- Ends the opening travel of a gripper's jaw and keeps its slider from leaving the guide. Two per gripper, 1,600 a year.
- Datum: top of the slider, depths downward.
- Slider, 11.3 high, bored from above: M3 to 5.0, 2.5 bore to 6.5, then 2.05 through.
- A finger is screwed flat onto the slider's top, over the pin.
- Below the slider runs a groove 2.6 wide, closed underneath at depth 16.3. At its open end stand a hard stop, depth 11.3 to 13.1, and in front of it a rubber bumper, depth 13.1 to 16.1.
- Load: 114 N sideways, when the motor pushes both jaws open at its current limit and they share the force.
- Must come out with a hand tool once the finger is off, so that the slider can be drawn out and cleaned.

The pin must go in from above, since the groove is closed below, and it may not stand proud under the finger. So it is a headless screw with a long tail, sunk 0.3 mm.

It screws down until a 2.35 mm collar lands on the step at 6.5 mm. That sets its depth: the 2 mm tail reaches 4.5 mm below the slider, well onto the bumper and 0.5 mm clear of the groove's bottom.

The tail bends where it leaves the slider. If all 114 N sat on the bumper, 3.2 mm down, the stress would be 114 x 3.2 / (π x 2³ / 32) = 460 MPa. Mild steel would yield, so I turn it from heat-treated 42CrMo4 and blacken it.

The thread is 3.8 mm long, with a screwdriver slot 0.5 wide and 0.9 deep. The slot is sawn before the thread is cut, so no burr is left in it.

CAD program (CadQuery, mm):

```python
"""Stop pin. A slotted, headless screw with a long pin; Z = 0 is its shoulder."""

import cadquery as cq

LEAD = 0.3  # chamfer on both ends of the thread and on the tail's tip
SLIDER_H = 11.3
STOP_M, STOP_THREAD_L, STOP_COLLAR_D, STOP_PIN_D, STOP_PIN_OUT = 3, 3.8, 2.35, 2, 4.5
STOP_SINK = 0.3
STOP_DRILL = 6.5
STOP_SLOT_W, STOP_SLOT_DEPTH = 0.5, 0.9  # for a screwdriver
STOP_SHOULDER = SLIDER_H - STOP_DRILL
STOP_L = STOP_DRILL - STOP_SINK  # above its shoulder

thread = (
    cq.Workplane("XY", origin=(0, 0, STOP_L))
    .circle(STOP_M / 2)
    .extrude(-STOP_THREAD_L)
    .edges("%CIRCLE")
    .chamfer(LEAD)
)
collar = cq.Workplane("XY").circle(STOP_COLLAR_D / 2).extrude(STOP_L)
tail = (
    cq.Workplane("XY")
    .circle(STOP_PIN_D / 2)
    .extrude(-(STOP_SHOULDER + STOP_PIN_OUT))
    .faces("<Z")
    .edges()
    .chamfer(LEAD)
)
slot = (
    cq.Workplane("XY", origin=(0, 0, STOP_L))
    .rect(STOP_SLOT_W, 2 * STOP_M)
    .extrude(-STOP_SLOT_DEPTH)
)

result = thread.union(collar).union(tail).cut(slot)
```
